A freezer door's handle has two levers that push the door off its seal. Each needs a housing at the door's left edge. Positions are from the door's front left edge, at the lever's mid-height.

- Door side: 45 mm deep. A plate behind the face has two M4 threads, 26 mm in and 12.4 mm above and below.
- Lever: 34.6 mm high, on an upright 5 x 40 mm pin 18 mm in and 37 mm forward. A straight knurl at one end of the pin, 5.25 mm across and 2 mm long, grips the housing. It swings 35°, its long arm leaving toward the door's middle and forward.
- Stop the lever's short end when its door side is 21.9 mm from the door's face.
- Pusher: 2 mm sheet, 14 mm wide, sliding 7.1 mm along the door's side to the cabinet. Its return spring, 10 mm across, stands on the door 7.2 mm in.
- Loads at full stroke, with 150 N on the bar over one lever: 450 N on the stop, 600 N on the pin.
- Stand out no more than 8 mm beyond the door's side.
- 6,000 a year.

The housing has to hold a pin, guide a slider and stop a lever, all within about 20 mm of the door's side. One moulding does this, in glass-filled PA6 for the load on the pin. Each end of the pin bears on 2.1 mm of wall: 600 N / (2 x 5 x 2.1 mm²) = 29 MPa.

The body is L-shaped. Its front leg stands 45 mm off the door and holds the lever. The side leg covers the door's 45 mm side and adds only 5 mm to the width, with a channel for the pusher. Two pockets in this leg keep its walls thin and even.

The housing is open toward the bar, and its front wall is cut away where the lever swings out.

Two 2.4 mm ribs flank the spring. They guide the pusher's tab with 0.4 mm a side, and their ends stop the lever at 35°. A cross wall closes the spring's pocket. Two 4.5 mm holes in the rear wall take the screws.

CAD program (FreeCAD, mm):

```python
"""Handle base."""

import FreeCAD as App
import Part
from FreeCAD import Vector
import math

X, Y, Z = Vector(1, 0, 0), Vector(0, 1, 0), Vector(0, 0, 1)
SIDES = (-1, 1)
SHUT_OFF = 3
FRONT = -57
REAR = -12
ARM_H = 40
REACH = 45
OVERHANG = 5
BASE_MOUTH = 34
FULCRUM, PULL = Vector(18, -37, 0), 35
NOSE = Vector(4, -32, 0)
NOSE_R = 3
PUSHER_W = 14
TAB_Y = NOSE.y + NOSE_R
STROKE = App.Rotation(Z, -PULL).multVec(NOSE - FULCRUM).y - (NOSE - FULCRUM).y
POCKET_X = 13.2
FOOT_SCREWS = [Vector(26, -2.8, 12.4 * s) for s in SIDES]


def holes(places, axis, d, reach):
    return [Part.makeCylinder(d / 2, 2 * reach, at - axis * reach, axis) for at in places]


def pad(at, way, w, h, depth, r=0, taper=0, crown=0):
    """A drafted block on a rectangle about at, with corner radius r and its far edges rounded by crown."""
    inset = depth * math.tan(math.radians(taper))
    x, z = w / 2, h / 2
    # the block grows along y, then y is turned to way
    block = Part.makeWedge(-x, 0, -z, inset - z, inset - x, x, depth, z, z - inset, x - inset)
    if r:
        block = block.makeFillet(r, [e for e in block.Edges if e.BoundBox.YLength > depth / 2])
    if crown:
        block = block.makeFillet(crown, [e for e in block.Edges if e.CenterOfMass.y > depth - 0.01])
    block.Placement = App.Placement(at, App.Rotation(way.cross(Z), way, Z, "YZX"))
    return block


def base_hollow():
    """Rooms in the handle's base: for the lever, for the pusher, and where the lever swings out."""
    deep = BASE_MOUTH + OVERHANG - 2.4
    lever = pad(Vector(BASE_MOUTH, -REACH / 2 - 0.2, 0), -X, REACH - 5, ARM_H - 4, deep, 1, 0.5, 0.8)
    return lever.multiFuse([
        pad(Vector(BASE_MOUTH, 22, 0), -X, 60, PUSHER_W + 1.8, deep, taper=0.5),
        pad(Vector(-1.2, REAR - FRONT, 0), -Y, 4.2, PUSHER_W + 2.4, 64, 0.6, 0.6),
        pad(Vector(BASE_MOUTH, -REACH, 0), -X, 10, ARM_H - 2.3, BASE_MOUTH - 11.5, taper=SHUT_OFF),
    ]).removeSplitter()


drilled = True

edge = REAR - FRONT
# wraps the door's corner, open toward the bar
base = pad(Vector(BASE_MOUTH, (edge - REACH) / 2, 0), -X, REACH + edge, ARM_H + 0.6, BASE_MOUTH + OVERHANG, 1, 0.5)
corner = [Vector(x, y, -ARM_H) for x, y in [(0, 0), (50, 0), (50, 50), (-0.6, 50), (0, 0)]]
base = base.cut(Part.Face(Part.makePolygon(corner)).extrude(Z * (2 * ARM_H)))
base = base.cut(base_hollow())

for s in SIDES:  # ribs beside the spring; the lever's nose stops on them
    rib = pad(Vector(2.4 - OVERHANG, (TAB_Y + STROKE - 2.1) / 2, s * (PUSHER_W / 2 + 1.6)), X,
              -TAB_Y - STROKE - 1.9, 2.4, 18, taper=0.5)
    base = base.fuse(rib).removeSplitter()
    # where the rib's outer side runs into the end wall and its rounded foot
    joint = [e for e in base.Edges
             if PUSHER_W / 2 + 2.5 < s * e.CenterOfMass.z < PUSHER_W / 2 + 3
             and -4 < e.CenterOfMass.y < -2.5]
    base = base.makeFillet(0.7, joint)
    base = base.cut(pad(Vector(0, edge, s * 13.7), -Y, 5.6, 8, edge - 1, 1, 0.5))

# closes the spring's pocket
base = base.fuse(Part.makeBox(2, 16, PUSHER_W + 2, Vector(POCKET_X, -19, -PUSHER_W / 2 - 1))).removeSplitter()
base = base.cut(holes(FOOT_SCREWS, Y, 4.5, 4))
if drilled:
    base = base.cut(holes([FULCRUM], Z, 5, ARM_H))

result = base
Part.show(result)
```
